This plate carries the stylus of a touch probe, outside and below the drum. Its underside is the datum.

- Above it, three standoffs with M3 threads on radius 17.5 mm at 0°, 120° and 240°; washers 7 mm across on both faces, 330 N each.
- At the centre, a stylus with an M6 stem. Its hexagon, 10 mm across flats, bears on the underside; a 12 mm washer and a nut clamp from above with 420 N.
- A separate pilot centres the stylus, so the plate must be able to follow by 0.5 mm before its screws are tightened.
- Three 5.5 mm nuts, on radius 17.5 mm at 60°, 180° and 300° and over 13 mm above the datum, must be reachable with a socket from below.
- Load at the ball, 41 mm below: 15 N upward or 2 N sideways. Low moving mass helps.
- Stay within the drum's 57 mm. Make 10 a year.

Three supports and three nuts alternate round the plate, which suggests three arms with open bays. Between the arms the edge draws in to about 10 mm from the axis, so a socket passes straight up to each nut, and the plate weighs little.

It is laser-cut from 3 mm acrylic. That suits it because no hole has to locate anything: 6.2 mm for the stylus, and 4 mm for the M3 screws, which gives the 0.5 mm of float.

The arms are 13.5 mm wide and end at radius 24 mm, with 4.5 mm corners. Fillets of 14 mm radius join them, so there is no sharp inner corner to start a crack.

At 15 N each arm carries 5 N over 11.5 mm: 58 N mm on a section modulus of 20 mm³, or about 3 MPa. The clamp is the larger load: 330 N on the 26 mm² left under a washer is 13 MPa.

The part in FreeCAD (millimetres):

```python
"""Lobed plate. z = 0 at its underside."""

import math

import FreeCAD as App
import Part
from FreeCAD import Vector

SHEET = 3
WAYS = 3
POST_R = 17.5  # standoffs, and the three nuts midway between them
FIT = 0.2  # play of the stylus in its bore, on the diameter
M6 = 6
PLATE_R, LOBE_W, LOBE_CORNER, WAIST_R = 24, 13.5, 4.5, 14
PLATE_HOLE_D = 4
PLATE_BORE = M6 + FIT


def polar(radius, angle):
    """Point in the XY plane, angle in radians."""
    return Vector(radius * math.cos(angle), radius * math.sin(angle), 0)


def lobed_outline():
    """Three arms with hollow sides and blunt ends."""
    half_w = LOBE_W / 2
    half_step = math.pi / WAYS

    # rounded corner between the arm's side and its end
    corner_y = half_w - LOBE_CORNER
    corner_x = math.sqrt((PLATE_R - LOBE_CORNER) ** 2 - corner_y ** 2)
    corner = Vector(corner_x, corner_y, 0)
    corner_angle = math.atan2(corner_y, corner_x)
    side_end = Vector(corner_x, half_w, 0)
    corner_mid = corner + polar(LOBE_CORNER, (math.pi / 2 + corner_angle) / 2)
    tip_end = polar(PLATE_R, corner_angle)

    # hollow between this arm and the next
    waist_dist = (half_w + WAIST_R) / math.sin(half_step)
    side_start = Vector(waist_dist * math.cos(half_step), half_w, 0)
    waist_mid = polar(waist_dist - WAIST_R, half_step)

    def below(p):
        return Vector(p.x, -p.y, 0)

    turn = App.Rotation(Vector(0, 0, 1), 360 / WAYS)
    next_start = turn.multVec(below(side_start))

    arm = [
        Part.LineSegment(below(side_start), below(side_end)),
        Part.Arc(below(side_end), below(corner_mid), below(tip_end)),
        Part.Arc(below(tip_end), Vector(PLATE_R, 0, 0), tip_end),
        Part.Arc(tip_end, corner_mid, side_end),
        Part.LineSegment(side_end, side_start),
        Part.Arc(side_start, waist_mid, next_start),
    ]
    edges = []
    for i in range(WAYS):
        for curve in arm:
            edges.append(curve.toShape().rotated(Vector(0, 0, 0), Vector(0, 0, 1), i * 360 / WAYS))
    return Part.Face(Part.Wire(edges))


outline = lobed_outline()
plate = outline.extrude(Vector(0, 0, SHEET))

holes = [Part.makeCylinder(PLATE_BORE / 2, SHEET + 2, Vector(0, 0, -1))]
for i in range(WAYS):
    pos = polar(POST_R, i * 2 * math.pi / WAYS)
    holes.append(Part.makeCylinder(PLATE_HOLE_D / 2, SHEET + 2, pos - Vector(0, 0, 1)))
plate = plate.cut(holes)

result = plate
Part.show(result)
```
